This cheek carries one side of the tilt pivots on a glass lifter's arm. 300 a year.

Datum: root of the arm's 70 mm square tube, on its axis; x runs along the arm, y up. The cheek joins a 70 mm high steel spacer from x = 0 to 108.
- Inner pivot at (-40.5, 5.2): a 12 mm countersunk bolt with a 22 mm head clamps a 34 mm flange to the inner face. The link pushes with 12.8 kN, at 62 degrees to the arm.
- Outer pivot at (60.3, -2.8): a 20 mm axle, pulled with 16 kN.
- A link sweeps past the outer face with 2 mm to spare.

When the arm stands up, the end ahead of the tube swings past box lids. Beside the inner pivot they come within 23 mm of its centre, on the upper side. The flat tops of the frame's tubes pass under that end, 25.5 mm below the same centre, and reach at most 22 mm past it toward the arm's lower side; the arm then leans 7 degrees from upright, toward its lower side.

Two pivots and a weld seam in one plane call for a flat plate: 12 mm S355, laser-cut, 170 mm long and up to 70 mm high.

The end ahead of the tube is a cantilever. The link's push across the arm is 11.3 kN, 40.5 mm from the tube: 458 N m. The plate is still 66 mm high there, so in its own plane it sees 53 MPa. With the sideways bending and twist from a link 17 mm off mid-plane, I estimate 130 MPa.

The lids shape the upper edge. I cut it down until it just touches the 34 mm flange's circle, 17 mm from the pivot. The flange still bears fully. The edge clears the lids by 6 mm beside the pivot, and by about 4 mm where it rises toward the tube. The end's lower corner is cut off on a slope, for more room over the frame's tubes: left square, the end would clear them by only 1.2 mm; so cut, it clears them by 2.6 mm. All corners have 4 mm radii.

The bolt's head is sunk flush in the outer face, because a link passes 2 mm away. Both pivot holes are reamed in line through the welded arm, and the axle's hole has a small lead-in on each face.

The model, in CadQuery:

```python
"""Near arm cheek."""

import math

import cadquery as cq

CHAMFER = 0.5
PLATE = 12  # thickness
PLATE_CORNER = 4
INNER_HEAD = cq.Vector(100, 325)
OUTER_HEAD = cq.Vector(200, 310)
JOURNAL_D = 20
PIN_D = 12
PIN_HEAD = 22
ARM = 70
ARM_ROOT = cq.Vector(140, 317)
ARM_DROOP = 4
ARM_CHEEK_END = 108
ARM_NOSE = ((-48, 21), (-62, 13), (-62, -10))  # its top is cut down to the flange at the inner pivot, to swing past the box lids
ARM_CHEEK = ((20, ARM / 2), *ARM_NOSE, (-25, -ARM / 2), (ARM_CHEEK_END, -ARM / 2), (ARM_CHEEK_END, ARM / 2))


def on_arm(at):
    """Turns a point from the lifter's coordinates, as the pivots and the arm's root are given above, into the arm's own."""
    p = at - ARM_ROOT
    c, s = math.cos(math.radians(ARM_DROOP)), math.sin(math.radians(ARM_DROOP))
    return (p.x * c - p.y * s, p.x * s + p.y * c)


ARM_PIN_AT = on_arm(INNER_HEAD)
ARM_AXLE_AT = on_arm(OUTER_HEAD)

plate = (
    cq.Workplane("XY")
    .polyline(ARM_CHEEK)
    .close()
    .extrude(PLATE)
    .edges("|Z")
    .fillet(PLATE_CORNER)
    .faces(">Z")
    .workplane(origin=(0, 0, PLATE))
    .pushPoints([ARM_PIN_AT])
    .cskHole(PIN_D, PIN_HEAD, 90)
    .pushPoints([ARM_AXLE_AT])
    .hole(JOURNAL_D)
)

# a lead-in on both faces
plate = (
    plate.edges("%CIRCLE")
    .filter(lambda e: abs(e.radius() - JOURNAL_D / 2) < 1e-3)
    .chamfer(CHAMFER)
)

result = plate
```
